A mast with a control box and stop button stands on a robot's thin sheet deck and needs something solid beneath. Seen from above, with the machine's centre as datum, the mast's axis is 330 mm to the rear, and its foot is held by four M10 screws on an 88 mm square. The deck also rests on a ring, 12.7 mm thick and 442.6 mm in inside radius, and a beam 44.5 mm wide runs across at 250 mm, its top level with the ring's underside. Both can be welded to. Two cables with 20 mm plugs go down through the mast's middle. A slap on the stop button brings 166 N m. 200 a year, in damp air.

The pad bridges from the beam to the ring, so the mast's moment goes into the frame and not into the deck sheet. It is 12.7 mm thick like the ring, so the deck lies flat on both, and that depth gives the M10 screws a full thread without nuts.

The plate is 140 mm wide and starts 235 mm behind the centre, which lays 37 mm of it on the beam. Its far end is cut to the ring's inside radius and butts against it for the weld. A 36 mm hole passes the cables' plugs one after the other. Even if the whole 166 N m crossed the section beside that hole, the stress would be 59 MPa in S235. Laser cutting gives the curve and the holes at once; the four screw holes are then tapped, and the welded frame is powder-coated.

The model, in CadQuery:

```python
"""Mast pad."""

import math
import cadquery as cq

SIDES = (1, -1)
THICK_PLATE = 12.7
EYE_X, EYE_Y = 396, 250
DECK_RING_R = round(math.hypot(EYE_X, EYE_Y))
DECK_RING_W = 50.8
MAST_Y = 330
MAST_WAY_D = 36
MAST_FOOT_HOLES = 88
MAST_PAD_W, MAST_PAD_Y = 140, 235


def grid(pitch_x, pitch_y, x=0, y=0):
    """The corners of a rectangle about x, y."""
    return [(x + i * pitch_x / 2, y + k * pitch_y / 2) for i in SIDES for k in SIDES]


MAST_HOLES = grid(MAST_FOOT_HOLES, MAST_FOOT_HOLES, 0, MAST_Y)

disc = cq.Workplane("XY").circle(DECK_RING_R - DECK_RING_W / 2).extrude(THICK_PLATE)

pad = (
    cq.Workplane("XY")
    .center(0, MAST_PAD_Y + DECK_RING_R / 2)
    .rect(MAST_PAD_W, DECK_RING_R)
    .extrude(THICK_PLATE)
    .intersect(disc)
    .faces(">Z")
    .workplane(origin=(0, 0, THICK_PLATE))
    .pushPoints([(0, MAST_Y)])
    .hole(MAST_WAY_D)
    .pushPoints(MAST_HOLES)
    .hole(10)
)

result = pad
```
